A linear module, 835 mm long and 120 wide, needs a cover along one side to keep grinding dust off its guides. Heights are from the module's underside, widths from its middle.

- The base has a ledge 6 high, from 57.5 to 60 out, and an upright face at 57.5 up to 29. Behind that face it is solid up to 15.5.
- A steel sealing strip, reaching 31 out, lies at height 70. A magnet strip 5 x 1.5, centred 28 out, must hold its edge.
- The slider's neck passes 23 out, and its wings pass at height 71.
- Inside, the carriage reaches 53 out up to height 47, and 44.5 out up to 60.
- An end cap at the tail needs a hold near the top corner.
- Five M4 screws for a cable tray go through into the base at height 12, at 150 pitch, the first 115 from the end opposite the tail.
- 200 a year.

The cover has the same section from end to end, so it is an extrusion in 6063-T6, sawn to 835 mm and drilled.

It is an angle with a 2.5 mm wall and a 2 mm roof. The wall stands on the base's ledge and lies against its upright face. Eight countersunk M3 screws at height 12 hold it where the base is solid, with their heads flush.

The roof ends 24 mm from the middle, 1 mm clear of the neck. A groove 5.4 wide and 1.5 deep sets the magnet flush with the top, so the strip lies flat; the roof steps down there to keep 2 mm under the groove.

The top corner is thickened to 9 x 11 mm, above and outside the carriage. It takes an M4 thread for the end cap, which the thin walls could not. Two fine lines run along the outside, and four spare M3 threads sit at height 50. These go right through the wall, and left open they would let dust in to the guides. So each is closed with an M3 x 3 set screw, flush outside and with thread lock, before the cover is fitted; it stands only 0.5 mm out inside, well clear of the carriage.

The model, in build123d:

```python
"""X side cover."""

import math
from typing import NamedTuple
from build123d import *

PITCH = {3: 0.5, 4: 0.7, 5: 0.8, 6: 1.0, 16: 1.5, 20: 1.5}  # the last two are fine threads
TAP_DRILL = {3: 2.5, 4: 3.3, 5: 4.2, 6: 5.0, 16: 14.5, 20: 18.5}
CLEAR = {3: 3.4, 4: 4.5, 5: 5.5, 6: 6.6}
SUNK_HEAD = {3: 6.72, 4: 8.96}  # ISO 10642
RUN_OUT = 3  # pitches of drilled hole beyond a blind thread
WIDTH = 120
HEIGHT = 70
EDGE = WIDTH / 2
SIDE_WALL, SIDE_FOOT, TOP_WALL = 2.5, 6, 2
INNER = EDGE - SIDE_WALL
SIDE_SCREW_Z = 12
SIDE_SCREW_END = 50
SIDE_SCREW_PITCH = 100
SPARE_END, SPARE_COUNT = 45, 4  # spare M3 high in each side
SCORE_Z, SCORE = (43, 57), 0.5  # two fine lines along each side
CAP_HIGH = (55, 63)
END_THREAD = 12
PORT_Y, PORT_Z = 51, 59  # corner boss of the side cover
OPEN_Y, MAGNET_Y, MAGNET_W, MAGNET_T, MAGNET_PLAY = 24, 28, 5, 1.5, 0.2  # magnet strips hold the sealing strip's edges down
X_LENGTH = 835
FOLDED_HOME = 115
SHORT_RAIL = 780
END_D = 10
SHAFT_D = 14
BELT_PITCH = 5
BELT_CORD = 0.572
SENSOR_Z, SENSOR_PAIR, SENSOR_TAIL = 50, 27, 113  # home lies inward of the limit at the drive end; the other limit, from the tail
SENSOR_SLOT, SENSOR_SLOT_END, RECESS, RECESS_R, RECESS_DEPTH = 100, 14, (104, 12), 3.5, 1
JUNCTION_SCREW_X = 25
X_JUNCTION_AT = 240
X_TRAY_L = X_LENGTH
THICK = 15
X_CENTRE = 1032
BED_Z = 594
BEAM_MID_Y = HEIGHT + THICK / 2
WINDOW_R = 10


class Motor(NamedTuple):
    frame: float
    length: float
    pilot: float
    pcd: float
    bolt: int


class Pulley(NamedTuple):
    name: str
    teeth: int
    bore: float
    rim: float  # of its flanges; 0 if it has none

    @property
    def d(self):
        return round(self.teeth * BELT_PITCH / math.pi - 2 * BELT_CORD, 2)


X_PULLEYS = (Pulley("Screw pulley", teeth=24, bore=END_D, rim=44), Pulley("Motor pulley", teeth=24, bore=SHAFT_D, rim=0))


class Module(NamedTuple):
    name: str
    length: float
    home: float  # the slider's middle, from the drive end
    inset: float  # of the bearing block
    lead: float
    rail: float
    side: int  # of the sensors
    limit: float  # the sensor at the drive end
    mounts: tuple
    dowels: tuple  # a hole and a slot in the underside
    motor: Motor
    fold: float  # from the screw to a folded motor
    pulleys: tuple  # on the screw and on a folded motor
    tray_screws: tuple  # M4 in the plain side
    junction_screws: tuple  # M4 in the sensor side
    origin: tuple
    along: tuple
    up: tuple


X = Module("X", length=X_LENGTH, home=FOLDED_HOME, inset=0, lead=10, rail=SHORT_RAIL, side=-1, limit=119, mounts=(100, 300, 500, 700), dowels=(200, 600),
           motor=Motor(frame=80, length=108, pilot=70, pcd=90, bolt=6), fold=140, pulleys=X_PULLEYS,
           tray_screws=tuple(range(115, X_TRAY_L, 150)), junction_screws=(X_JUNCTION_AT - JUNCTION_SCREW_X, X_JUNCTION_AT + JUNCTION_SCREW_X),
           origin=(X_CENTRE, BEAM_MID_Y + FOLDED_HOME, BED_Z), along=(0, -1, 0), up=(0, 0, 1))
BED_EARTH = (40, 11)
BOTH = (-1, 1)


def side_screws(m):
    return range(m.length - SIDE_SCREW_END, 0, -SIDE_SCREW_PITCH)


def spare_taps(m):
    return [SPARE_END + round(k * (m.length - 2 * SPARE_END) / (SPARE_COUNT - 1)) for k in range(SPARE_COUNT)]


def side_taps(m, side):
    return m.junction_screws if side == m.side else m.tray_screws


def sensors(m):
    return [m.limit, m.limit + SENSOR_PAIR, m.length - SENSOR_TAIL]


def sensor_slots(m):
    """The middle of each slot."""
    reach = SENSOR_SLOT / 2 - SENSOR_SLOT_END
    return [sensors(m)[0] + reach, sensors(m)[-1] - reach]


def end_face(x, way):
    """Faces along x; its own x is across the module, its y is up."""
    return Plane((x, 0, 0), (0, way, 0), (way, 0, 0))


def side_face(x, y, z):
    """Faces outward on the side of y; its own y is up."""
    side = math.copysign(1, y)
    return Plane((x, y, z), (-side, 0, 0), (0, side, 0))


BED_EARTH_FACE = side_face(BED_EARTH[0], X.side * EDGE, BED_EARTH[1])


def drilled(plane, points, d, depth):
    with Locations(plane), Locations(*points):
        Cylinder(d / 2, depth, align=(Align.CENTER, Align.CENTER, Align.MAX), mode=Mode.SUBTRACT)


def tapped(plane, points, size, depth):
    drilled(plane, points, size, depth)
    drilled(plane, points, TAP_DRILL[size], depth + RUN_OUT * PITCH[size])


def coned(plane, points, d, mouth):
    with Locations(plane), Locations(*points):
        Cone(d / 2, mouth / 2, (mouth - d) / 2, align=(Align.CENTER, Align.CENTER, Align.MAX), mode=Mode.SUBTRACT)


def countersunk(plane, points, size, depth):
    drilled(plane, points, CLEAR[size], depth)
    coned(plane, points, CLEAR[size], SUNK_HEAD[size])


def outline(plane, corners):
    """A sketch through corners (x, y) or (x, y, radius)."""
    with BuildSketch(plane) as sketch:
        turns = sum(a[0] * b[1] - b[0] * a[1] for a, b in zip(corners, [*corners[1:], corners[0]]))
        Polygon(*[c[:2] for c in (corners if turns > 0 else corners[::-1])], align=None)
        for x, y, radius in (c for c in corners if len(c) > 2):
            fillet(sketch.vertices().sort_by_distance((x, y, 0))[0], radius)
    return sketch.sketch


def rectangle(x0, y0, x1, y1):
    return [(x0, y0), (x1, y0), (x1, y1), (x0, y1)]


def rounded(x0, y0, x1, y1, radius):
    return [(x, y, radius) for x, y in rectangle(x0, y0, x1, y1)]


def window(x, y, length, height, radius=WINDOW_R):
    return rounded(x - length / 2, y - height / 2, x + length / 2, y + height / 2, radius)


def slots(plane, points, length, width, turn=0):
    with BuildSketch(plane) as sketch:
        with Locations(*points):
            SlotOverall(length, width, rotation=turn)
    return sketch.sketch


def side_cover_section(side):
    roof, floor = HEIGHT - TOP_WALL, HEIGHT - MAGNET_T
    inner, outer = (MAGNET_Y + s * (MAGNET_W / 2 + MAGNET_PLAY) for s in BOTH)
    scores = [corner for z in SCORE_Z for corner in ((EDGE, z - SCORE), (EDGE - SCORE, z), (EDGE, z + SCORE))]
    corners = [(INNER, SIDE_FOOT), (EDGE, SIDE_FOOT), *scores, (EDGE, HEIGHT), (outer, HEIGHT), (outer, floor), (inner, floor), (inner, HEIGHT), (OPEN_Y, HEIGHT),
               (OPEN_Y, floor - TOP_WALL), (outer + TOP_WALL, floor - TOP_WALL), (outer + TOP_WALL, roof), (PORT_Y, roof), (PORT_Y, PORT_Z), (INNER, PORT_Z)]
    return [(side * y, z) for y, z in corners]


def capped_ends(m):
    """x and outward way of the ends whose plates are screwed to the side covers."""
    return [(m.length, 1), *([] if m.fold else [(0, -1)])]


m = X
side = -X.side

face = side_face(0, side * EDGE, 0)
with BuildPart() as piece:
    extrude(outline(Plane.YZ, side_cover_section(side)), m.length)
    countersunk(face, [(-side * x, SIDE_SCREW_Z) for x in side_screws(m)], 3, SIDE_WALL)
    if side_taps(m, side):
        drilled(face, [(-side * x, SIDE_SCREW_Z) for x in side_taps(m, side)], CLEAR[4], SIDE_WALL)
    drilled(face, [(-side * x, SENSOR_Z) for x in spare_taps(m)], 3, SIDE_WALL)  # each is closed with an M3 x 3 set screw, against dust
    if side == m.side:
        for x in sensor_slots(m):
            extrude(outline(face, window(-side * x, SENSOR_Z, *RECESS, RECESS_R)), -RECESS_DEPTH, mode=Mode.SUBTRACT)
            extrude(slots(face, [(-side * x, SENSOR_Z)], SENSOR_SLOT, CLEAR[3]), -SIDE_WALL, mode=Mode.SUBTRACT)
        if m is X:
            drilled(BED_EARTH_FACE, [(0, 0)], CLEAR[5], SIDE_WALL)
    for x, way in capped_ends(m):
        tapped(end_face(x, way), [(way * side * CAP_HIGH[0], CAP_HIGH[1])], 4, END_THREAD)

result = piece.part
```
